- End piece of a table-top teaching arm. The class must see at a glance how far it is rolled, and it lifts a 10 g stick of chalk.
- Datum: the hand's back face, on the forearm's axis.
- A steel journal of 3.94 mm enters from the back and ends 9.5 mm in. The hand turns on it.
- An M2.5 screw is tight on the journal's end. Its head is 5 mm wide and 2.1 mm high, keeps the hand on, and must not stand out.
- An O-ring, 7 mm outside, pushes on the back face with 20 N.
- Students pull and push it along the forearm with up to 6 N, and may squeeze its ends sideways as hard.
- Mass under 12 g, because it hangs at the end of a long arm.
- Used indoors. Quantity: 10 a year.

A fork shows its roll from a distance and carries chalk laid across it. With equal prongs, though, half a turn looks the same, and the class can't tell a roll of 180° from none. So one prong is 10 mm shorter, 28 mm instead of 38; chalk still lies across both. Ten a year don't pay for a mould, so crossbar and prongs are milled in one piece from 8 mm plate. Polycarbonate is light and tough: the hand weighs about 7.5 g and a prong bends before it breaks.

The prongs are 5 mm wide and 37.5 mm apart, one 38 mm long and the other 28 mm. A 6 N sideways push at the longer one's tip gives 228 N mm on a rounded section of about 28 mm³, or 8 MPa, where the plastic yields near 60. Tips are round and the prongs' edges have a 2 mm radius. The 2 mm radius in the throat is the cutter's.

The crossbar is 12.2 mm deep. A 4 mm hole runs on the journal, and a recess 5.2 mm wide starts at 9.5 mm. The screw's head bears on its floor and sits 0.6 mm below the surface.

CAD program (CadQuery, mm):

```python
"""Hand. Crossbar and both prongs in one piece: the rod enters the back at y = 0, and the prongs point along y."""

import cadquery as cq

BREAK = 0.3
BAR_H = 12.2
HAND_T = 8
PRONG_W, PRONG_L, PRONG_PITCH, PRONG_ROUND = 5, 38, 37.5, 2
PRONG_CUT = 10                                   # one prong is this much shorter, so that half a turn shows
THROAT_R = 2                                     # the cutter's radius in the fork's corners
TANG_L = 9.5
HAND_HOLE = 4
HAND_RECESS = 5.2                                # sinks the hand screw in the fork's throat

tips = BAR_H + PRONG_L
outer = (PRONG_PITCH + PRONG_W) / 2
inner = (PRONG_PITCH - PRONG_W) / 2
long_end = tips - PRONG_W / 2                    # where the round tips begin
short_end = long_end - PRONG_CUT

fork = (
    cq.Workplane("XY")
    .moveTo(-outer, 0)
    .lineTo(outer, 0)
    .lineTo(outer, long_end)
    .threePointArc((PRONG_PITCH / 2, tips), (inner, long_end))
    .lineTo(inner, BAR_H + THROAT_R)
    .tangentArcPoint((inner - THROAT_R, BAR_H), relative=False)
    .lineTo(-inner + THROAT_R, BAR_H)
    .tangentArcPoint((-inner, BAR_H + THROAT_R), relative=False)
    .lineTo(-inner, short_end)
    .threePointArc((-PRONG_PITCH / 2, tips - PRONG_CUT), (-outer, short_end))
    .close()
    .extrude(HAND_T / 2, both=True)
)
fork = fork.faces("|Z").edges("not <Y").fillet(PRONG_ROUND)
fork = fork.faces("<Y").edges().chamfer(BREAK)

fork = (
    fork.copyWorkplane(cq.Workplane("XZ"))
    .cskHole(HAND_HOLE, HAND_HOLE + 2 * BREAK, 90, depth=BAR_H)
    .copyWorkplane(cq.Workplane("ZX", origin=(0, TANG_L, 0)))
    .circle(HAND_RECESS / 2)
    .cutBlind(BAR_H)
)

result = fork
```
